This part turns a micro servo's arm and its position sensor together. Heights start at the top of the idler gear below, on the same axis. The sensor's 1.2 mm shaft comes up to 3.1, with a flat from 1.2 that leaves 0.95 mm; any play there becomes steering error. A 7-tooth pinion (module 0.4, 25°, shifted out 0.3 module) drives it from 6.0 mm away, between -0.2 and 4.15, above a wheel that ends at -0.2. The housing has a 10.1 mm round room up to a ceiling at 4.2, then a 4.89 mm bearing bore up to 6.2. Round the bore a stop track, radius 3.33 to 4.92 and 226° long, runs up to 5.2 and must allow 95° each way. The track's middle lies opposite the pinion; at mid-travel the sensor's flat faces the pinion. The arm sits from 7.2 to 9.7 on a 21-tooth spline, 4.8 over 4.35 mm, held by a 2 mm screw reaching down to 4.7. Stall torque is 0.137 N m at 55 °C; 300,000 are made yearly.

Wheel, stop, journal and spline share one torque, so they are one moulding in glass-filled nylon, parted at the wheel's upper face.

The wheel has 23 teeth and is 3.9 mm wide, nearly all the height under the ceiling, because the mesh carries 0.137 / 0.0046 = 30 N. A ring pocket 2.3 mm deep from below leaves a rim and hub of 1.1 to 1.2 mm, so the thick wheel does not sink. On top a 36° lug runs in the track: 226 - 36 = 190°, or 95° each way.

The journal is 4.85 mm, with 0.04 mm of play. The sensor's shaft enters a blind seat and bears on its floor, which is 1 mm thick under the screw's 1.6 mm hole. Two ribs in the seat crush by 0.08 mm and hold flat against flat, so the sensor follows without play.

CAD program (build123d, mm):

```python
"""Output gear. The last wheel with stop lug, journal and spline, keyed to the potentiometer's shaft.

The origin is on the wheel's underside, 0.1 above the brief's zero; at mid-travel +x points to the pinion.
Constants that end in _Z or _TOP are heights above the servo's base, 20.6 more than the brief's heights.
"""

import math
from build123d import *

FULL_DRAFT = 1
LEAD_IN, FINE_LEAD_IN = 0.3, 0.2  # at the mouths of seats; the fine one where a bearing is short
STAGES = [(0.2, 9, 47, 20, 0.5), (0.25, 9, 39, 20, 0.5), (0.3, 9, 31, 25, 0.35), (0.4, 7, 23, 25, 0.3)]
WHEEL_ADDENDUM = 1.1
WHEEL_DEDENDUM = 1.12
THINNING = 0.02  # of each tooth, for backlash
OUTPUT_Z, OUTPUT_WIDTH = 20.7, 3.9
OUTPUT_HUB_D, OUTPUT_RIM_D, OUTPUT_POCKET = 3.3, 5.7, 2.3
COLLAR_D, COLLAR_TOP = 6.2, 24.7
JOURNAL_D = 4.85
SPLINE_D, SPLINE_ROOT_D, SPLINE_TEETH = 4.8, 4.35, 21  # 21-tooth micro servo spline
SPLINE_Z = 27.7
SPLINE_TOP = 30.3
LUG_INNER_R = 3.45
LUG_R = 4.8
LUG_ANGLE = 36
LUG_TOP = 25.7
POT_SHAFT_D, POT_SHAFT_TOP, POT_FLAT, POT_FLAT_Z = 1.2, 23.7, 0.95, 21.8
FLAT_RELIEF, CRUSH_RIB_R, CRUSH = 0.2, 0.15, 0.08
HORN_ANGLE = 180 + 360 / SPLINE_TEETH
HORN_PILOT_D, HORN_PILOT_DEPTH = 1.6, 5.6
ON_BASE = (Align.CENTER, Align.CENTER, Align.MIN)


def level(z):
    return Plane.XY.offset(z)


def polar(radius, degrees):
    return radius * math.cos(math.radians(degrees)), radius * math.sin(math.radians(degrees))


def lean(height, degrees):
    return height * math.tan(math.radians(degrees))


def lead_in(d, size=LEAD_IN):
    """The chamfer at the lower mouth of a bore."""
    with BuildPart() as mouth:
        Cone(d / 2 + size, d / 2 - 0.05, size + 0.05, align=ON_BASE)
    return mouth.part


def sector(radius, angle):
    """A sector about -x."""
    with BuildSketch() as wedge:
        with BuildLine():
            arc = CenterArc((0, 0), radius, 180 - angle / 2, angle)
            Polyline(arc @ 1, (0, 0), arc @ 0)
        make_face()
    return wedge.sketch


def track(inner_r, outer_r, angle):
    """A part of a ring, about -x."""
    with BuildSketch() as part_ring:
        add(sector(outer_r, angle))
        Circle(inner_r, mode=Mode.SUBTRACT)
    return part_ring.sketch


def involute_gear(module, teeth, pressure_angle, shift, addendum, dedendum, first_tooth):
    """Outline of a spur gear with fully rounded roots, its first tooth at that angle."""
    pressure = math.radians(pressure_angle)
    pitch_r = module * teeth / 2
    base_r = pitch_r * math.cos(pressure)
    tip_r, root_r = pitch_r + module * (addendum + shift), pitch_r - module * (dedendum - shift)
    thickness = module * (math.pi / 2 + 2 * shift * math.tan(pressure)) - THINNING
    at_base = thickness / (2 * pitch_r) + math.tan(pressure) - pressure
    gap = math.pi / teeth - at_base
    # The root's arc is tangent to the involute; where it lies deeper, the flank runs on radially to meet it.
    root_under = lambda roll: base_r * ((1 - math.sin(gap + roll)) / math.cos(gap + roll) + roll)
    first_roll = min((k / 1000 for k in range(500)), key=lambda roll: abs(root_under(roll) - root_r))
    last_roll = math.sqrt((tip_r / base_r) ** 2 - 1)
    rolls = [math.sqrt(first_roll**2 + (last_roll**2 - first_roll**2) * k / 6) for k in range(7)]
    flank = [(base_r * math.hypot(1, roll), math.degrees(at_base - roll + math.atan(roll))) for roll in rolls]
    foot_r, foot_angle = flank[0]
    radial_r = root_r * math.cos(gap) / (1 - math.sin(gap))
    radial = radial_r < base_r - module / 20
    step = 360 / teeth
    with BuildSketch() as gear:
        with BuildLine():
            for k in range(teeth):
                middle = first_tooth + k * step
                rising = [polar(r, middle - a) for r, a in flank]
                falling = [polar(r, middle + a) for r, a in flank]
                foot, next_foot = (polar(radial_r if radial else foot_r, middle + a) for a in (foot_angle, step - foot_angle))
                Spline(rising)
                ThreePointArc(rising[-1], polar(tip_r, middle), falling[-1])
                Spline(falling)
                ThreePointArc(foot, polar(root_r, middle + step / 2), next_foot)
                if radial:
                    Line(falling[0], foot)
                    Line(next_foot, polar(base_r, middle + step - foot_angle))
        make_face()
    return gear.sketch


def wheel_outline(stage):
    """A gap points along +x."""
    module, _, teeth, pressure_angle, shift = STAGES[stage]
    return involute_gear(module, teeth, pressure_angle, -shift, WHEEL_ADDENDUM, WHEEL_DEDENDUM, 180 / teeth)


def spline_outline(first_tooth, press=0):
    step = 360 / SPLINE_TEETH
    tip_r, root_r = (SPLINE_D - press) / 2, (SPLINE_ROOT_D - press) / 2
    corners = [(root_r, -0.4), (tip_r, -0.1), (tip_r, 0.1), (root_r, 0.4)]
    with BuildSketch() as serration:
        Polygon(*[polar(r, first_tooth + (k + share) * step) for k in range(SPLINE_TEETH) for r, share in corners], align=None)
    return serration.sketch


def flatted_shaft():
    with BuildSketch() as section:
        Circle(POT_SHAFT_D / 2)
        with Locations((POT_FLAT - POT_SHAFT_D / 2, 0)):
            Rectangle(POT_SHAFT_D, POT_SHAFT_D, align=(Align.MIN, Align.CENTER), mode=Mode.SUBTRACT)
    return section.sketch


flat, seat_end, collar, lug, spline, top = (z - OUTPUT_Z for z in (POT_FLAT_Z + FLAT_RELIEF, POT_SHAFT_TOP, COLLAR_TOP, LUG_TOP, SPLINE_Z, SPLINE_TOP))
with BuildPart() as gear:
    extrude(wheel_outline(3), amount=OUTPUT_WIDTH)
    Cone(OUTPUT_RIM_D / 2, OUTPUT_RIM_D / 2 - lean(OUTPUT_POCKET, FULL_DRAFT), OUTPUT_POCKET, align=ON_BASE, mode=Mode.SUBTRACT)
    Cone(OUTPUT_HUB_D / 2, OUTPUT_HUB_D / 2 + lean(OUTPUT_POCKET, FULL_DRAFT), OUTPUT_POCKET, align=ON_BASE)
    extrude(level(OUTPUT_WIDTH) * track(LUG_INNER_R, LUG_R, LUG_ANGLE), amount=lug - OUTPUT_WIDTH, dir=(0, 0, 1))
    with Locations((0, 0, OUTPUT_WIDTH)):
        Cylinder(COLLAR_D / 2, collar - OUTPUT_WIDTH, align=ON_BASE)
    with Locations((0, 0, collar)):
        Cylinder(JOURNAL_D / 2, spline - collar, align=ON_BASE)
    extrude(level(spline) * spline_outline(HORN_ANGLE), amount=top - spline)
    # Lead-in for the horn
    with BuildSketch(Plane.XZ):
        Polygon((SPLINE_D / 2 - 0.3, top), (SPLINE_D / 2 + 0.1, top - 0.4), (SPLINE_D / 2 + 0.1, top), align=None)
    revolve(axis=Axis.Z, mode=Mode.SUBTRACT)
    with Locations((0, 0, top)):
        CounterSinkHole(HORN_PILOT_D / 2, HORN_PILOT_D / 2 + LEAD_IN, HORN_PILOT_DEPTH, 90)
    # Blind seat of the shaft, whose whole end bears on the floor. Two crush ribs hold flat against flat without play
    Cylinder(POT_SHAFT_D / 2, flat, align=ON_BASE, mode=Mode.SUBTRACT)
    with BuildSketch(level(flat)):
        add(flatted_shaft())
        with PolarLocations(POT_SHAFT_D / 2 + CRUSH_RIB_R - CRUSH, 2, start_angle=120, angular_range=240):
            Circle(CRUSH_RIB_R, mode=Mode.SUBTRACT)
    extrude(amount=seat_end - flat, mode=Mode.SUBTRACT)
    add(lead_in(POT_SHAFT_D, FINE_LEAD_IN), mode=Mode.SUBTRACT)

result = gear.part
```
